Two free wheels of a pool cleaner turn on each of these axles, which themselves don't rotate; 40,000 are needed a year, for use in salt or chlorinated water. Measured from the middle, the tray holds the axle in holes of about 10.3 mm that end 138 mm out, or at one end in a ball bearing with a 10 mm bore, and an upright 3 mm pin crosses it 120 mm to one side, on which one of the two axles swings 2 degrees each way. Each wheel has two bushes of 8.3 mm bore, whose outer ends lie at 140 and 163 mm, with a 1 mm shim inside them and a washer with an M4 x 8 screw outside; set down full of water on two wheels, the cleaner puts 83 N on each, 158 mm out.

The bores give the two diameters: 10 mm through the tray and 8 mm in the wheels. I start from bright 316 bar of 10 mm, so only the ends are turned, and the middle keeps the bar's own surface.

The shoulder lies 138.7 mm out, just beyond the tray, and the journal ends at 163.3 mm. That is 24.6 mm for 24 mm of shim and bushes, so the wheel has 0.6 mm of end play when the screw is tight against the axle.

At the shoulder, 83 N on a lever of 19.3 mm gives 1,600 N mm, or 32 MPa in the 8 mm journal. At least that moment runs on along the axle to the cross hole, where the weakened section sees roughly 40 MPa. Steel of this grade takes both.

Each end is tapped M4, 10 mm deep. The cross hole is 3.3 mm, loose enough for the axle to swing on its pin, and is drilled in a jig.

The part in build123d (millimetres):

```python
"""Axle."""

import functools
import math
from build123d import *

DRAFT = 0.6
WHEEL_X = 140
HUB_FROM = 1.5
HUB_TO = 21.5
AXLE_D = 10
JOURNAL_D = 8
END_PLAY = 0.3
SHIM_T = 1
AXLE_TAP = 10
JOURNAL_FROM, JOURNAL_TO = WHEEL_X - END_PLAY - SHIM_T, WHEEL_X + HUB_TO + HUB_FROM + END_PLAY
PIVOT_X = -120
PIVOT_D = 3
AXLE_PLAY = 0.3
UP = (0, 0, 1)
ENDS = (-1, 1)
CUT = Mode.SUBTRACT


def slope(angle):
    return math.tan(math.radians(angle))


def post(at, d, length, way=UP, draft=DRAFT, mode=Mode.ADD):
    """A boss or cored hole, or a list of them: d across where it starts, narrowing along way."""
    planes = [Plane(point, z_dir=way) for point in (at if isinstance(at, list) else [at])]
    add([Solid.make_cone(d / 2, d / 2 - length * slope(draft), length, plane) if draft else Solid.make_cylinder(d / 2, length, plane) for plane in planes], mode=mode)


def facing(at, way=UP):
    """A plane through a point, with its x along the part's x, or along y if it faces sideways."""
    return Plane(at, x_dir=(0, 1, 0) if way[0] else (1, 0, 0), z_dir=way)


def turned(points, mode=Mode.ADD, at=Plane.XY):
    """A solid of revolution about the plane's normal, from (r, z) corners."""
    with BuildSketch(Plane(at.origin, x_dir=at.x_dir, z_dir=-at.y_dir)) as half:
        Polygon(*points, align=None)
    revolve(half.sketch, Axis(at.origin, at.z_dir), mode=mode)


@functools.cache
def make_axle():
    """Along z, about its middle; the cross hole takes the upright pin."""
    with BuildPart() as axle:
        Cylinder(JOURNAL_D / 2, 2 * JOURNAL_TO)
        Cylinder(AXLE_D / 2, 2 * JOURNAL_FROM)
        ends = axle.edges().filter_by(GeomType.CIRCLE)
        chamfer(ends.group_by(Axis.Z)[0] + ends.group_by(Axis.Z)[-1], 0.5)
        for end in ENDS:
            turned([(0, 0), (2.3, 0), (2, 0.3), (2, AXLE_TAP), (1.65, AXLE_TAP), (1.65, AXLE_TAP + 3), (0, AXLE_TAP + 3.6)], CUT, facing((0, 0, end * JOURNAL_TO), (0, 0, -end)))
        post((-AXLE_D, 0, PIVOT_X), PIVOT_D + AXLE_PLAY, 2 * AXLE_D, (1, 0, 0), 0, CUT)
    return axle.part


result = make_axle()
```
